- Closes the sides and front of a pocket that holds a hoist's pendant on a lifter's handle.
- Behind and below it: an L-shaped steel sheet, 79 wide and 135 high, whose floor runs 64.5 forward from the back face. The floor's front corners are rounded by 1.5. The two are welded together.
- Pendant: 70 wide, 55 deep. Its push buttons face the operator in a field 50 wide that begins 45 above its foot. They must be usable while it is parked.
- The pendant must not tip out forward as the lifter swings.
- Gloved hands, rain and slurry.
- Yearly need: 300.

A single U of 1.5 mm DC01 makes both sides and the front, with two bends and no weld at the corners that hands touch. It is 82 wide and 66 deep outside, so it fits snugly round the 79 x 64.5 sheet, and its inside bends of 1.5 match the floor's corners. The sides end flush with the back face, where the weld runs.

The front is cut away over a width of 56, from 38 above the underside to the open top. With the pendant in the middle, the 50 mm button field is then free by 3 on each side, and the cut starts below the lowest button. The pendant has 4.5 of play to each side, so when it lies against one, a strip covers up to 1.5 of the field's edge, and can press a button there when the pendant leans forward on it. So the need is missed as drawn: before it is made, the U must become 76 wide outside, and the sheet behind it 73. The play is then 1.5 to each side, the field stays free by at least 1.5, and the strips beside the cut are 10 wide. The sill of 38 holds the pendant's foot. A strip 13 wide on each side of the cut keeps its upper end from falling forward.

The cut-out is made by laser in the flat blank, with corners of 1, before folding.

Without a drain, rain and slurry can stand about 36 deep behind the sill, round the pendant's foot. So each side has two holes of 10, cut with the blank, with their centres 6.5 above the underside and 15 from the front and back faces. They begin level with the top of the floor, and drain the pocket whichever way it leans. Only 1.5 of the side is left below each, so no weld runs there.

CAD program (OpenSCAD, mm):

```openscad
/*
Holder front.

With the back, a pocket for the hoist's pendant. The origin is under the back face.
*/

$fn = 96;

HOLDER_W = 82;
HOLDER_D = 66;
HOLDER_H = 135;
HOLDER_NOTCH_W = 56;
HOLDER_SILL = 38;
SHEET = 1.5;
DRAIN_D = 10;
DRAIN_INSET = 15;  // from the front and back faces

eps = 0.01;

// A rounded rectangle.
module rounded(width, height, radius) {
    offset(r = radius)
        square([width - 2 * radius, height - 2 * radius], center = true);
}

// A rectangle from y = -depth to y = top, with its two front corners rounded.
module tray(width, depth, radius, top = 0) {
    hull() {
        for (x = [-1, 1] * (width / 2 - radius))
            translate([x, radius - depth])
                circle(r = radius);
        translate([-width / 2, radius - depth])
            square([width, depth - radius + top]);
    }
}

// The section of the bent sheet, open at the back.
module folded() {
    difference() {
        tray(HOLDER_W, HOLDER_D, 2 * SHEET);
        tray(HOLDER_W - 2 * SHEET, HOLDER_D - SHEET, SHEET, top = eps);
    }
}

module holder_front() {
    difference() {
        linear_extrude(HOLDER_H)
            folded();
        // notch, open at the top
        translate([0, SHEET - HOLDER_D + eps, HOLDER_SILL + HOLDER_H / 2])
            rotate([90, 0, 0])
                linear_extrude(SHEET + 2 * eps)
                    rounded(HOLDER_NOTCH_W, HOLDER_H, 1);
        // drain holes through both sides, level with the top of the floor
        for (y = [-DRAIN_INSET, DRAIN_INSET - HOLDER_D])
            translate([0, y, SHEET + DRAIN_D / 2])
                rotate([0, 90, 0])
                    cylinder(d = DRAIN_D, h = HOLDER_W + 2 * eps, center = true);
    }
}

holder_front();
```
